Two small air cylinders, one at each end of a stack of plastic tubes, push a pin into the second tube to hold up the rest. Design the mount that carries one of them on the outside of the stack's upright.

Zero is the upright's inner face on the pin's axis. The wall is 6 thick and 36 wide, with a 5 mm hole for the pin. The cylinder has a 15 mm square body and an M10 x 1 nose 10 long, with a nut 13 across flats and 3 thick. Its pin tip stands 16 beyond the body's shoulder when in, 21 when out. Drawn in, the tip must stay behind zero; out, it must reach 3 to 5 mm past it. The air ports have to end up facing upwards. Each pin carries 13 N sideways and pushes 39 N. 120 a year.

The pin's reach sets the thickness. The tip stands 16 over the shoulder and the wall takes 6, so a block 11 thick leaves the tip 1 mm behind the face when in and 4 mm past it when out.

The nose passes through a plain 10.2 hole in a 6 mm floor and is clamped by its nut. A threaded hole would stop the cylinder at a chance angle; here it is turned until the ports face up, then tightened. The nut lies in a channel 19 wide and 5 deep on the upright's side. The channel runs out at both ends, so it is milled straight through.

The block is 36 wide, like the upright, and 24 high. Two M3 screws 26 apart hold it, their heads 2.7 mm clear of the cylinder. The loads are small, so milled 6061 is ample.

The part in build123d (millimetres):

```python
"""Pin block. The cylinder's shoulder bears on z = 0, 17 outside the upright's inner face; z points toward the stack, x up."""

from functools import cache
from build123d import *

UP = (0, 0, 1)
BACK = (0, 1, 0)
RIGHT = (1, 0, 0)
CLEARANCE = {2: 2.4, 3: 3.4, 4: 4.5, 5: 5.5, 6: 6.6, 8: 9}  # ISO 273 medium
PIN_CYLINDER_NOSE = 10
NOSE_WALL = 6
NOSE_HOLE = 10.2


def grid(xs, ys, zs):
    """Every point of the given coordinates; each is a number or several."""
    xs, ys, zs = [v if isinstance(v, (tuple, list)) else (v,) for v in (xs, ys, zs)]
    return [(x, y, z) for x in xs for y in ys for z in zs]


def span(width, middle=0):
    return middle - width / 2, middle + width / 2


PIN_BLOCK_T = PIN_CYLINDER_NOSE + 1
LOW = (Align.CENTER, Align.CENTER, Align.MIN)
CUT = Mode.SUBTRACT


def at(point, way=UP, across=None):
    """A place whose z points along way and whose x points along across."""
    return Location(Plane(point, x_dir=across or (BACK if way[0] else RIGHT), z_dir=way))


def section_plane(along, level):
    return {"x": Plane.YZ.offset(level), "y": Plane.XZ.offset(-level), "z": Plane.XY.offset(level)}[along]


def push(sketch, along, ends, mode):
    extrude(sketch, amount=abs(ends[1] - ends[0]), dir={"x": RIGHT, "y": BACK, "z": UP}[along], mode=mode)


def block(xs, ys, zs, r=0, along="z", mode=Mode.ADD):
    """A block between three pairs of faces; r rounds the edges that run along one axis."""
    us, vs, ends = {"x": (ys, zs, xs), "y": (xs, zs, ys), "z": (xs, ys, zs)}[along]
    with BuildSketch(section_plane(along, min(ends))) as outline:
        with Locations((sum(us) / 2, sum(vs) / 2)):
            if r:
                RectangleRounded(abs(us[1] - us[0]), abs(vs[1] - vs[0]), r)
            else:
                Rectangle(abs(us[1] - us[0]), abs(vs[1] - vs[0]))
    push(outline.sketch, along, ends, mode)


def pocket(xs, ys, zs, r=0, along="z"):
    block(xs, ys, zs, r, along, CUT)


def boss(d, way, length, *starts, mode=Mode.ADD):
    with Locations(*[at(start, way) for start in starts]):
        Cylinder(d / 2, length, align=LOW, mode=mode)


def bore(d, way, length, *starts):
    boss(d, way, length, *starts, mode=CUT)


@cache
def make_pin_block():
    with BuildPart() as part:
        block(span(24), span(36), (0, PIN_BLOCK_T), 2)
        pocket(span(24), span(19), (NOSE_WALL, PIN_BLOCK_T))  # room for the cylinder's nut
        bore(NOSE_HOLE, UP, NOSE_WALL, (0, 0, 0))
        bore(CLEARANCE[3], UP, PIN_BLOCK_T, *grid(0, span(26), 0))
    return part.part


result = make_pin_block()
```
